- A wire handle on a small plug-in module needs a soft grip for one fingertip.
- The wire is 0.8 mm thick. Its two ends meet in the middle of the grip, 0.4 mm apart, and must be covered and kept in line.
- The straight run is 11.4 mm long between the corner bends.
- With the handle closed, the wire's centre lies 0.8 mm above the module's flat top, and the grip should rest there without rattling.
- On opening, the wire's centre passes 0.95 mm from the centre of a rounded bump of radius 0.5 mm. The grip must click over it and so keep the handle shut.
- Pull in use: up to 12.5 N, square to the wire.
- It goes on by hand, over one wire end, before the handle is fitted to the module. The handle is a loop of 301 stainless spring steel, its legs 10 mm long and 13 mm apart, and its ends can be sprung aside.
- 0 to 70 °C; 500,000 a year.

A plain length of extruded TPU tube does all of this, and cutting it off is the only operation.

The outside diameter is 1.6, and about 1.65 once the wire has stretched the bore, so its radius of 0.82 fills the space between wire and module top with a light squeeze of 0.02. The same radius sets the click: 0.82 plus the bump's 0.5 is 1.32, the centres pass at 0.95, and 0.37 has to be taken up by the soft wall and the springy wire.

The bore is 0.7 on a 0.8 wire. The stretch holds the sleeve in place without glue, yet it can still be pushed along one end and slid back over the other. An end is straight for only 5.5, so 2.5 of the sleeve stands out past its tip, and the two tips must be sprung from 0.4 to 2.5 apart to let the other one in. The handle's legs give those 2.1 at about 4 N, with some 840 MPa in the wire, which spring-hard 301 takes.

At 8.0 long it covers 3.8 of each wire end and stays clear of the corner bends.

CAD program (FreeCAD, mm):

```python
"""Sleeve."""

import FreeCAD as App
import Part
from FreeCAD import Vector

WIRE_D = 0.8
SLEEVE_D, SLEEVE_L, SLEEVE_BORE = 1.6, 8.0, WIRE_D - 0.1

origin = Vector(0, 0, 0)
axis = Vector(1, 0, 0)

half = Part.makeCylinder(SLEEVE_D / 2, SLEEVE_L / 2, origin, axis).cut(
    Part.makeCylinder(SLEEVE_BORE / 2, SLEEVE_L / 2, origin, axis)
)

result = half.fuse(half.mirror(origin, axis))
Part.show(result)
```
